Two rows of rollers sit back to back in an omni wheel, and this piece forms the inner half of each. Two copies therefore face each other, one turned over and set 45° round.

From the plane of a row's roller axes and the wheel's axis:
- The copies meet 5.8 behind the plane and must pass 1 N m between rows.
- Four rollers, 13 across, have axes 17.5 out at 45°, 135°, 225° and 315°. Sleeves are 19.4 long, pins 2 across and 24 ± 0.5 long. The tread follows a 48 mm circle.
- The other row's rollers reach 0.7 past the meeting face, over this piece's arms.
- The front half has M2 x 8 screws 18 out, at 0°, 90°, 180° and 270°, with heads seated 4.3 in front.
- A 12.06 metal spindle presses through.
- One roller may carry 20 N. Yearly need: 12,000.

Since the piece meets its own copy, it needs both halves of the joint. Four pegs, 1.6 across and 1.1 high, alternate with four holes at radius 8.1, so the turned copy drops in at 45°. If all of the 1 N m crosses there, eight pegs share 123 N: 15 N each, about 8 MPa in shear. One PA6 moulding then serves both rows.

The hub of the plate is 5.8 deep, but the arms' backs stop at 3.65, so the other row's rollers pass with 1.45 to spare. Half-round seats, 24.6 long, close on the pins, and the pockets are 19.8 wide for the sleeves.

Hexagon pockets, 4.15 across flats, sink the M2 nuts from behind and stop them turning. Their flats face the rollers, which leaves about 0.8 mm of wall. The arm roots are cored from the split side to even out the thickness.

CAD program (FreeCAD, mm):

```python
"""Back plate."""

import math
import FreeCAD as App
import Part
from FreeCAD import Vector

WHEEL_D = 48
WHEEL_W = 25.1
ROLLERS = 4
ROLLER_D = 13
ROLLER_AT = (WHEEL_D - ROLLER_D) / 2
STAGGER = 180 / ROLLERS
PIN_D, PIN_L, PIN_PLAY = 2, 24, 0.6  # the seat takes the longest pin that ISO 2338 allows
BACK_H = 5.8
FACE_H = WHEEL_W / 2 - BACK_H
ARM_R, ARM_ROUND, ARM_BACK_H, ARM_BACK_FROM = 23, 5.8, 3.65, 14.2
BACK_BOSS_R = 10
POCKET_W, POCKET_GAP, POCKET_CORNER, POCKET_EDGE = 19.8, 0.7, 2, 0.4
BORE = 12
KEY_W, KEY_H = 1.5, 0.55
ARM_SCREW_AT = 18
ARM_HOLE = 2.4
NUT_AF = 4.15
NUT_SEAT = 1.6
PEG_AT, PEG_D, PEG_H, PEG_PLAY = 8.1, 1.6, 1.1, 0.2
CORED_AT, CORED_W, CORED_CORNER = (8.6, 11.8), 5.6, 1
BACK_CORED = (3.6, 2)  # depths at the two radii of CORED_AT
DRAFT = 0.5  # least draft; twice that where there is room
HUB_EDGE = 0.3
ORIGIN, Z_AXIS = Vector(0, 0, 0), Vector(0, 0, 1)


def polar(radius, angle):
    return radius * math.cos(math.radians(angle)), radius * math.sin(math.radians(angle))


def around(shape, start=0):
    """Copies of a shape, one per roller, turned about the wheel's axis."""
    return [shape.rotated(ORIGIN, Z_AXIS, start + i * 360 / ROLLERS) for i in range(ROLLERS)]


def roller_pocket(height):
    """The room for the roller on +x, drafted away from the split to that height."""
    floor = WHEEL_D / 2 + POCKET_GAP  # follows the roller's barrel
    outlines = []
    for z in (0, height):
        grow = abs(z) * math.tan(math.radians(DRAFT))
        radius, half, corner_r = floor + grow, POCKET_W / 2 + grow, POCKET_CORNER + grow
        center = Vector(2 * ROLLER_AT, 0, z)
        corner = Vector(center.x - math.sqrt((radius - corner_r)**2 - (half - corner_r)**2), half - corner_r, z)
        outward = (corner - center).normalize()
        a = center + outward * radius
        b = corner + (outward + Vector(0, 1, 0)).normalize() * corner_r
        c = corner + Vector(0, corner_r, 0)
        a2, b2, c2 = [Vector(p.x, -p.y, p.z) for p in (a, b, c)]
        outlines.append(Part.Wire([
            Part.Arc(a, Vector(center.x - radius, 0, z), a2).toShape(),
            Part.Arc(a2, b2, c2).toShape(),
            Part.LineSegment(c2, Vector(floor, -half, z)).toShape(),
            Part.LineSegment(Vector(floor, -half, z), Vector(floor, half, z)).toShape(),
            Part.LineSegment(Vector(floor, half, z), c).toShape(),
            Part.Arc(c, b, a).toShape(),
        ]))
    return Part.makeLoft(outlines, True, False)


def arm_hollow():
    """The cored room in the root of the arm on +x."""
    inner, outer = BACK_CORED
    run, rise = CORED_AT[1] - CORED_AT[0], inner - outer
    triangle = Part.makePolygon([
        Vector(CORED_AT[0], -CORED_W / 2, 0),
        Vector(CORED_AT[1], 0, 0),
        Vector(CORED_AT[0], CORED_W / 2, 0),
        Vector(CORED_AT[0], -CORED_W / 2, 0),
    ])
    top = triangle.makeOffset2D(CORED_CORNER).Wires[0]
    bottom = triangle.makeOffset2D(CORED_CORNER - BACK_H * math.tan(math.radians(2 * DRAFT))).Wires[0]
    bottom = bottom.translated(Vector(0, 0, -BACK_H))
    hollow = Part.makeLoft([top, bottom], True, True)

    # keep what is above the sloping floor
    low = Vector(CORED_AT[0] - run, -CORED_W, -inner - rise)
    high = Vector(CORED_AT[1] + run, -CORED_W, -outer + rise)
    above = Part.makePolygon([low, high, Vector(high.x, -CORED_W, 1), Vector(low.x, -CORED_W, 1), low])
    hollow = hollow.common(Part.Face(above).extrude(Vector(0, 2 * CORED_W, 0)))

    normal = Vector(rise, 0, -run).normalize()
    floor_edges = [e for e in hollow.Edges if all(abs((v.Point - low).dot(normal)) < 1e-4 for v in e.Vertexes)]
    return hollow.makeFillet(CORED_CORNER / 2, floor_edges)


def plate_outside(plate):
    """A wheel plate's turned faces, and the flat of its arms' backs."""
    return [f for f in plate.Faces if isinstance(f.Surface, Part.Toroid) or abs(f.CenterOfMass.z + ARM_BACK_H) < 1e-5]


def plate_blank():
    """The turned plate with its pockets, seats, holes and key groove."""
    # ring of the arms, turned so that its seam falls in a pocket
    heel_angle = math.degrees(math.asin(ARM_BACK_H / ARM_ROUND))
    x, z = polar(ARM_ROUND, -heel_angle)
    heel = Vector(ARM_R - ARM_ROUND + x, 0, z)
    x, z = polar(ARM_ROUND, -heel_angle / 2)
    rounding = Part.Arc(Vector(ARM_R, 0, 0), Vector(ARM_R - ARM_ROUND + x, 0, z), heel).toShape()
    root = Vector(ARM_BACK_FROM, 0, -ARM_BACK_H)
    root_top = Vector(ARM_BACK_FROM, 0, 0)
    profile = Part.Wire([rounding, Part.makePolygon([heel, root, root_top, Vector(ARM_R, 0, 0)])])
    ring = Part.Face(profile).revolve(ORIGIN, Z_AXIS, 360).rotated(ORIGIN, Z_AXIS, STAGGER)

    # hub, with a hollow curve that runs out into the arms' backs
    run, drop = ARM_BACK_FROM - BACK_BOSS_R, BACK_H - ARM_BACK_H
    radius = (run**2 + drop**2) / (2 * drop)
    half = math.atan2(drop, run)
    middle = root + Vector(-radius * math.sin(half), 0, -radius * (1 - math.cos(half)))
    boss = Vector(BACK_BOSS_R, 0, -BACK_H)
    profile = Part.Wire([
        Part.Arc(root, middle, boss).toShape(),
        Part.makePolygon([boss, Vector(BORE / 2, 0, -BACK_H), Vector(BORE / 2, 0, 0), root_top, root]),
    ])
    hub = Part.Face(profile).revolve(ORIGIN, Z_AXIS, 360)
    plate = hub.fuse(ring).removeSplitter()

    plate = plate.cut(around(roller_pocket(-BACK_H), STAGGER))
    rims = [e for f in plate_outside(plate) for e in f.Edges if not isinstance(e.Curve, Part.Circle)]
    plate = plate.makeFillet(POCKET_EDGE, rims)  # blends round the pockets

    seat_l = PIN_L + PIN_PLAY
    seat = Part.makeCylinder(PIN_D / 2, seat_l, Vector(ROLLER_AT, -seat_l / 2, 0), Vector(0, 1, 0))
    plate = plate.cut(around(seat, STAGGER))  # half seats of the roller pins
    plate = plate.cut(around(Part.makeCylinder(ARM_HOLE / 2, 2 * FACE_H, Vector(ARM_SCREW_AT, 0, -FACE_H))))
    key = Part.makeBox(2 * KEY_H, KEY_W, 2 * FACE_H, Vector(BORE / 2 - KEY_H, -KEY_W / 2, -FACE_H))
    plate = plate.cut(key.rotated(ORIGIN, Z_AXIS, STAGGER / 2))  # key groove, on the line about which the second row is turned over
    return plate.cut(around(arm_hollow()))


plate = plate_blank()

nut_r = NUT_AF / 2 / math.cos(math.radians(30))
corners = [Vector(*polar(nut_r, 30 + 60 * i), -NUT_SEAT) + Vector(ARM_SCREW_AT, 0, 0) for i in range(6)]
nut = Part.Face(Part.makePolygon(corners + corners[:1])).extrude(Vector(0, 0, -BACK_H))
plate = plate.cut(around(nut))  # flats toward the rollers, for a wall there

peg = Part.makeCylinder(PEG_D / 2, PEG_H, Vector(PEG_AT, 0, -BACK_H - PEG_H))
plate = plate.fuse(around(peg))
peg_hole = Part.makeCylinder((PEG_D + PEG_PLAY) / 2, PEG_H + 1.5 * PEG_PLAY, Vector(PEG_AT, 0, -BACK_H))
plate = plate.cut(around(peg_hole, STAGGER))  # takes the other row's pegs
plate = plate.removeSplitter()
plate = plate.makeChamfer(HUB_EDGE, [e for e in plate.Edges if e.CenterOfMass.z < -BACK_H - PEG_H + 0.01])

result = plate
Part.show(result)
```
